- Fixed half of a small outrunner motor: holds stator and bearings, and bolts to a plastic seat.
- Datum: mounting face z = 0, on the motor's axis; leads leave along +x.
- Two ball bearings, 1.5 x 4 x 2 mm, outer faces at z 0 and z 5.4.
- Stator stack: bore 5.0 to 5.04 mm, from z 3.3 to 5.4, bonded on. Its windings hang to z 2.65, outside radius 3.3.
- Terminal board: 4.9 mm wide, 0.8 mm thick, x 3.0 to 7.8, underside at z 0.85.
- Three M1.4 screws from below on a 6.6 mm circle, at 60, 180 and 300 degrees, reaching z 1.6.
- Rotor turns outside radius 5.7, above z 3.15, at up to 81,400 rpm from 3.7 V.
- Loads: 0.6 N thrust, 2.6 mN m torque, and crashes. The windings' heat should find a way out.
- Needed: 200,000 a year.

At these speeds the two bearings must share one axis. The base is turned from 6061-T6 bar with both seats cut in one chucking, then milled, tapped and anodised. The seats are plugged in the bath: a layer 0.01 mm thick would narrow them by about 0.01 mm, and double their interference on the bearings. Aluminium also leads heat from the stator.

The seats are 3.99 mm, 0.01 mm tight on the bearings. A shoulder of 3.4 mm bore between them sets their spacing. Round the upper bearing the tube is 4.96 mm outside, which leaves a 0.49 mm wall and a thin bond gap to the stator. A 5.3 mm collar gives the stack its seat at z 3.3 and stays inside the windings.

The flange is 9.2 mm across and 1.8 mm thick, so the screws end 0.2 mm short of its top and 1.05 mm below the windings. It is milled down to z 0.85 beyond x 3.0 as a ledge for the terminal board. Two scallops between the screw holes take out metal that carries little. Lead-ins of 0.1 mm guide bearings and stator.

CAD program (FreeCAD, mm):

```python
"""Motor base."""

import math

import FreeCAD as App
import Part
from FreeCAD import Vector

MOTOR_PCD, MOTOR_HOLE_ANGLES = 6.6, (60, 180, 300)  # 1102 motor mount: three M1.4 on 6.6, angles from the leads
MOTOR_SCREW_D = 1.4
BEARING_W = 2.0
BEARING_SEAT = 3.99
BASE_D, BASE_T, TUBE_D, TUBE_BORE, COLLAR_D = 9.2, 1.8, 4.96, 3.4, 5.3
LEAD_IN = 0.1
SCALLOP_R, SCALLOP_AT, SCALLOP_ANGLES = 3.0, 6.3, (120, 240)
TAB_FROM = 3.0
TAB_LOW = 0.85
STATOR_LOW = 3.3
SHEET_T = 0.35
SHEETS = 6
STACK = SHEETS * SHEET_T
STATOR_TOP = STATOR_LOW + STACK


def turned(points):
    """A body of revolution about z from (radius, height) corners."""
    corners = [Vector(r, 0, z) for r, z in points]
    profile = Part.Face(Part.makePolygon(corners + corners[:1]))
    return profile.revolve(Vector(0, 0, 0), Vector(0, 0, 1), 360)


def polar(radius, angle):
    return Vector(radius * math.cos(math.radians(angle)), radius * math.sin(math.radians(angle)), 0)


base = turned([(BEARING_SEAT / 2 + LEAD_IN, 0), (BASE_D / 2, 0), (BASE_D / 2, BASE_T), (COLLAR_D / 2, BASE_T), (COLLAR_D / 2, STATOR_LOW), (TUBE_D / 2, STATOR_LOW),
               (TUBE_D / 2, STATOR_TOP - LEAD_IN), (TUBE_D / 2 - LEAD_IN, STATOR_TOP), (BEARING_SEAT / 2 + LEAD_IN, STATOR_TOP), (BEARING_SEAT / 2, STATOR_TOP - LEAD_IN),
               (BEARING_SEAT / 2, STATOR_TOP - BEARING_W), (TUBE_BORE / 2, STATOR_TOP - BEARING_W), (TUBE_BORE / 2, BEARING_W), (BEARING_SEAT / 2, BEARING_W), (BEARING_SEAT / 2, LEAD_IN)])
for angle in SCALLOP_ANGLES:
    base = base.cut(Part.makeCylinder(SCALLOP_R, BASE_T, polar(SCALLOP_AT, angle)))
# ledge for the terminal board
base = base.cut(Part.makeBox(BASE_D, BASE_D, BASE_T, Vector(TAB_FROM, -BASE_D / 2, TAB_LOW)))
for angle in MOTOR_HOLE_ANGLES:
    base = base.cut(Part.makeCylinder(MOTOR_SCREW_D / 2, BASE_T, polar(MOTOR_PCD / 2, angle)))

result = base.removeSplitter()
Part.show(result)
```
